This flat panel closes the body of a small guitar from behind. The body's outline starts at the middle of the tail and runs, on each half: 25.5 mm straight, an arc of 97.5 mm radius through 105 degrees, 67 mm straight, a reverse arc of 320 mm through 22 degrees, 68 mm straight, and an arc of 76 mm through 97 degrees. Side walls 1.5 mm thick stand on the panel's inner face, their outer surface 0.8 mm inside that outline; a 0.8 mm veneer will later cover walls and panel edge together. A tail block, a buttress 10 mm wide that runs 25 mm on from it, the neck's foot, linings 2 mm wide along the inside of the walls and a strip of parchment 20 mm wide along the middle, between buttress and foot, are glued to the inner face, and another 0.8 mm veneer to the outer one. The heel of a hand may press anywhere with 50 N over a 30 mm spot. Rooms are heated and dry in winter. The price leaves no hours for fitting stiffeners, and 12 are made a year.

With no time for bars, the panel has to be stiff by its own thickness. I use cedar, light for its bulk, at 4.5 mm. Two boards are jointed along the middle, so each stays narrow, and the panel is then routed in one pass round the outline. The inner face is varnished to slow its drying, with the glue faces masked.

The edge lies 0.9 mm inside the body's outline: 0.8 mm for the side veneer that hides it and 0.1 mm for glue. That makes the panel about 460 x 244 mm.

Under the 50 N hand I estimate 1.2 MPa across the grain and 1.8 mm of sinking, still to be tested; cedar bears about 1.5 MPa. At 3 mm the stress would be 2.25 times as high. A dry season alone gives about 1.0 MPa by estimate. The two together pass the limit, so the instrument must be kept at even humidity.

CAD program (CadQuery, mm):

```python
"""Back."""

from math import copysign, cos, radians, sin
import cadquery as cq

RUNS = [(25.5, 97.5, 105), (67, 320, -22), (68, 76, 97)]  # half outline from the tail: straight, radius, turn
BACK = 4.5
VENEER = 0.8
GLUE = 0.1


def whole_plate(inset, thickness):
    """The body's outline, so far inside it, as a plate centred on the XY plane."""
    outline = cq.Workplane("XY").workplane(offset=-thickness / 2).moveTo(0, inset)
    heading = 0
    for straight, radius, turn in RUNS:
        chord = 2 * (radius - copysign(inset, turn)) * sin(radians(abs(turn) / 2))
        along = radians(heading + turn / 2)
        outline = outline.polarLine(straight, heading).tangentArcPoint((chord * cos(along), chord * sin(along)))
        heading += turn
    return outline.hLineTo(0).mirrorY().extrude(thickness)


result = whole_plate(VENEER + GLUE, BACK)
```
